This piece joins the column of a rail-travelling welding manipulator to its carriage, and twelve are needed a year. From the column's axis, with x along the rail, the carriage's flat top reaches to y = ±80 mm, and upright ribs 12 mm thick at x = ±150 support the piece from there out to y = ±185; the column's foot, 20 mm thick, comes down on it with eight M20 × 40 bolts at (±60, ±160) and (±190, ±105), which can be turned only from above. It must pass on up to 5.6 kN m about x, as when the column's upper guide carries nothing, and stay within x = ±330, where the next equipment begins.

All eight bolts lie outside the carriage's top, where a nut would be awkward to hold. So I tap the plate itself. At 20 mm thick it gives an M20 thread one diameter of engagement, and a 40 mm bolt through the 20 mm foot ends flush below.

If the foot tips about its front edge, the farthest bolts are 350 mm away and take about 4.5 kN each, which is light for M20.

The plate is 500 × 380 mm, which leaves 30 mm from the outer bolts to the long edges. Nothing is bolted at the corners, so I cut them off by 90 mm; the nearest bolt is still 39 mm from the cut. Laser-cut S355 suits a flat piece that is welded to the carriage and its ribs. The threads are drilled and tapped in a jig, so that any column fits.

The model, in CadQuery:

```python
"""Column pad."""

import cadquery as cq


def grid(xs, ys):
    return [(x, y) for x in xs for y in ys]


def both(size):
    return (-size, size)


PAD, PAD_CORNER, PAD_T = (500, 380), 90, 20
FOOT_BOLTS = grid(both(60), both(160)) + grid(both(190), both(105))

pad = (
    cq.Workplane("XY")
    .box(*PAD, PAD_T, centered=(True, True, False))
    .edges("|Z")
    .chamfer(PAD_CORNER)
    .faces(">Z")
    .workplane(origin=(0, 0, PAD_T))
    .pushPoints(FOOT_BOLTS)
    .hole(20)
)

result = pad
```
